- It closes the open end of a small planetary gearbox and locates the motor on it. The planets may rub on its inner face.
- Datum: the gear axis, and the floor of a recess in the ring gear's end, z = 0. The recess is 15.85 mm wide and 0.7 mm deep.
- The motor's front face lies at z = 1.6. Its can is 20 mm wide with two flats 15 mm apart, and its boss, 6 mm wide, reaches down to z = 0.
- The motor goes in afterwards, with a 5.2 mm pinion already on its shaft.
- Round all this is a housing bore of 20.8 mm with one flat, 9.0 mm from the axis and parallel to the can's flats.
- The motor's body must not turn: about 6 N·mm at stall. It gets warm.
- 100,000 a year.

Centring comes first, because the pinion must run true among three planets. A 15.8 mm pilot sits in the ring's recess with 0.05 mm of play, and a 6.1 mm hole takes the motor's boss. The 5.2 mm pinion passes through that hole, so motor and pinion go in together. Both edges that must find a mate are chamfered 0.3 mm.

Above the pilot a 0.9 mm flange rests on the ring, which makes up the 1.6 mm to the motor's face. The flange is 20.2 mm wide, clear of the bore, so only the pilot centres it. Its flat, 8.8 mm from the axis, meets the housing's flat and stops rotation.

Two lips, 8 mm wide and 2.8 mm high, stand 15.1 mm apart and hold the can by its flats. At 6 N·mm they carry under 1 N.

Polyamide takes the motor's warmth and the rubbing planets. The plate is injection moulded, with a pin gate on the free end of one lip, away from every seat.

CAD program (OpenSCAD, mm):

```openscad
// Motor plate. Shuts the ring gear and centres the can motor on it; its flat keys it to the housing, and two lips key the can.
//
// The floor of the ring's recess, z = 0 in the brief, lies at z = RING_TOP = 17.8 here; z runs toward the motor in both.

$fn = 96;

PITCH = 8;
GAP = 0.1;  // basic clearance between neighbouring pieces
LEAD_IN = 0.3;  // chamfer on the pilot's edge and at the mouth of the boss hole
MOTOR_ROOM_R = 10.3;
FLOOR_Y = -8.9;
GEAR_W = 3;
CARRIER_T = 1.3;
STAGE_2 = PITCH + 2.2;
STAGE_1 = STAGE_2 + GEAR_W + CARRIER_T + 2 * GAP;
RING_TOP = STAGE_1 + GEAR_W + GAP;
PILOT_D = 15.8;
PILOT_L = 0.7;
CAN_LIP = 2.8;
CAN_FLATS = 15;
CAN_BOSS_D = 6;
CAN_BOSS = 1.6;
CAN_AT = RING_TOP + CAN_BOSS;
SIDES = [-1, 1];
eps = 0.01;

// A box between the given faces.
module block(x0, x1, y0, y1, z0, z1) {
    translate([min(x0, x1), min(y0, y1), min(z0, z1)])
        cube([abs(x1 - x0), abs(y1 - y0), abs(z1 - z0)]);
}

// An upright cylinder between two heights.
module post(diameter, z0, z1) {
    translate([0, 0, z0])
        cylinder(d = diameter, h = z1 - z0);
}

// A circle without what lies below flat_y.
module flatted(radius, flat_y) {
    difference() {
        circle(radius);
        translate([-radius - eps, flat_y - 2 * radius])
            square([2 * (radius + eps), 2 * radius]);
    }
}

module pilot() {
    translate([0, 0, RING_TOP])
        cylinder(r1 = PILOT_D / 2 - LEAD_IN, r2 = PILOT_D / 2, h = LEAD_IN);
    post(PILOT_D, RING_TOP + LEAD_IN, RING_TOP + PILOT_L + eps);
}

module boss_hole() {
    post(CAN_BOSS_D + GAP, RING_TOP - eps, CAN_AT + eps);
    translate([0, 0, CAN_AT - LEAD_IN - GAP])
        cylinder(r1 = CAN_BOSS_D / 2 - GAP / 2,
                 r2 = (CAN_BOSS_D + GAP) / 2 + LEAD_IN + eps,
                 h = LEAD_IN + GAP + eps);
}

module plate() {
    difference() {
        union() {
            pilot();
            translate([0, 0, RING_TOP + PILOT_L])
                linear_extrude(CAN_BOSS - PILOT_L)
                    flatted(MOTOR_ROOM_R - 2 * GAP, FLOOR_Y + GAP);
        }
        boss_hole();
    }
    for (side = SIDES)
        block(-4, 4, side * (CAN_FLATS + GAP) / 2, side * (CAN_FLATS / 2 + 1.15),
              CAN_AT - eps, CAN_AT + CAN_LIP);
}

plate();
```
